A microscope's fine focus runs through planetary gears, and this is their outer, internally toothed wheel, held by friction in fine focus and slipping in coarse focus. From the outward-pressed face of a fixed brass flange, 22 mm across and 1.5 mm thick, a 16.96 mm journal runs 1.5 mm back; a brass washer 31 mm across presses the wheel against the flange with 70 N, and a 10-tooth pinion of module 0.3 and profile shift +0.4 circles 12 mm from the axis, with teeth from 2.1 to 6.3 mm on the flange's side, just short of a turning disc at 6.4 mm. Slip is estimated to start at 0.45 N m at most, the surrounding knob leaves 50 mm of diameter, and 4,000 wheels are needed each year.

A 10-tooth pinion circling at 12 mm calls for 10 + 2 x 12 / 0.3 = 90 internal teeth, here with the pinion's own shift of 0.4. Cutting such fine internal teeth one wheel at a time would be slow; moulding forms them at once, and acetal slides well on brass. At the highest slip torque the teeth carry 450 / 13.5 = 33 N.

The wheel is a cup 33 mm across and 8 mm high. Its 2 mm floor is the friction disc, gripped between washer and flange. Above it a 25 mm recess clears the flange, and the teeth then run to the open end, so they draw straight off the core. The rim ends 0.4 mm short of the turning disc.

The moulded 16 mm bore is bored to 16.75 mm and then reamed to 17 mm, both in a jig that centres the wheel by its teeth. Teeth and journal then share one axis, which a moulded bore alone wouldn't ensure.

The part in build123d (millimetres):

```python
"""Ring gear. z = 0 is the floor's face on the washer; the flange's face lies at z = 2, and the teeth open toward +z."""

import math
from build123d import *

FINE_MODULE = 0.3
SUN = 10
PLANET = 70
SHIFT = 0.4
RING = 2 * SUN + PLANET
XY = Plane.XY
XZ = Plane.XZ
UP = (0, 0, 1)
CUT = Mode.SUBTRACT
SIDES = (-1, 1)


def tan(angle):
    return math.tan(math.radians(angle))


def polar(r, angle):
    return r * math.cos(math.radians(angle)), r * math.sin(math.radians(angle))


def facing(at, way, x=None):
    return Location(Plane(origin=at, z_dir=way, x_dir=x))


def outline(points):
    """A polygon; a third number rounds that corner."""
    turn = sum(a[0] * b[1] - b[0] * a[1] for a, b in zip(points, [*points[1:], points[0]]))
    with BuildSketch() as sketch:
        Polygon(*[p[:2] for p in (points if turn > 0 else points[::-1])], align=None)
        for x, y, r in [p for p in points if len(p) > 2 and p[2]]:
            fillet(sketch.vertices().sort_by_distance((x, y, 0))[0], r)
    return sketch.face()


def slab(shape, start, end, plane=XY, draft=0, mode=Mode.ADD):
    """Extrudes an outline between two heights over a plane; draft narrows it toward the end."""
    face = plane.offset(start) * (outline(shape) if isinstance(shape, list) else shape)
    return extrude(face if end > start else -face, abs(end - start), taper=draft, mode=mode)


def post(d, start, end, at=(0, 0), plane=XY, draft=0, mode=Mode.ADD):
    """A round boss or hole, d across at its start."""
    way_in = plane.z_dir if end > start else -plane.z_dir
    base, length = Plane(origin=plane.from_local_coords((*at, start)), z_dir=way_in), abs(end - start)
    add(Solid.make_cone(d / 2, d / 2 - length * tan(draft), length, base) if draft else Solid.make_cylinder(d / 2, length, base), mode=mode)


def toothed(module, teeth, shift=0.0, thin=0.04, tip=1.0, root=1.25):
    """An involute wheel's face, with a tooth on +x."""
    pitch, base = module * teeth / 2, module * teeth / 2 * math.cos(math.radians(20))
    involute = lambda r: math.degrees(math.sqrt(max(r * r / base ** 2 - 1, 0)) - math.acos(min(base / r, 1)))
    half = lambda r: math.degrees((module * (math.pi / 2 + 2 * shift * tan(20)) - thin) / 2 / pitch) + involute(pitch) - involute(r)
    low, high = pitch + module * (shift - root), pitch + module * (shift + tip)
    radii, edges = [max(low, base), (max(low, base) + high) / 2, high], []
    for middle in [360 * k / teeth for k in range(teeth)]:
        rising, falling = [[polar(r, middle + side * half(r)) for r in radii] for side in SIDES]
        feet = [polar(low, middle + a) for a in (-half(low), half(low), 180 / teeth, 360 / teeth - half(low))]
        edges += [Edge.make_three_point_arc(*p) for p in (rising, (rising[2], polar(high, middle), falling[2]), falling[::-1], feet[1:])]
        edges += [Edge.make_line(feet[0], rising[0]), Edge.make_line(falling[0], feet[1])] if low < base else []
    return Face(Wire(edges))


def hole(at, along, d, depth, **more):
    return {"at": tuple(at), "along": tuple(along), "d": d, "depth": depth, **more}


def drill(holes):
    tools = []
    for h in holes:
        r, depth, thread, sink = h.get("ream", h["d"]) / 2, h["depth"], h.get("tap", 0) / 2, h.get("countersink", 0) / 2
        mouth = [(sink, 0.5), (sink, 0), (thread or r, (thread or r) - sink)] if sink else [(thread or r, 0.5)]
        threaded = [(thread, -h["tap_depth"]), (r, -h["tap_depth"])] if thread else []
        profile = [(0, 0.5), *mouth, *threaded, (r, -depth), (0, -depth - r / tan(h.get("angle", 118) / 2))]
        tools.append(Solid.revolve(XZ * outline(profile), 360, Axis.Z).moved(facing(h["at"], -Vector(h["along"]))))
    add(tools, mode=CUT)


RING_BORE = hole((0, 0, 0), UP, 16.75, 3.5, ream=17)


def ring_gear_moulding():
    with BuildPart() as p:
        post(33, 0, 8, draft=1)
        post(16, 0, 2, mode=CUT)
        post(25, 2, 4, mode=CUT)
        slab(toothed(FINE_MODULE, RING, SHIFT, -0.06, 1.3, 0.8), 3.9, 8, mode=CUT)
    return p.part


blank = ring_gear_moulding()
holes = [RING_BORE]

with BuildPart() as p:
    add(blank)
    drill(holes)

result = p.part
```
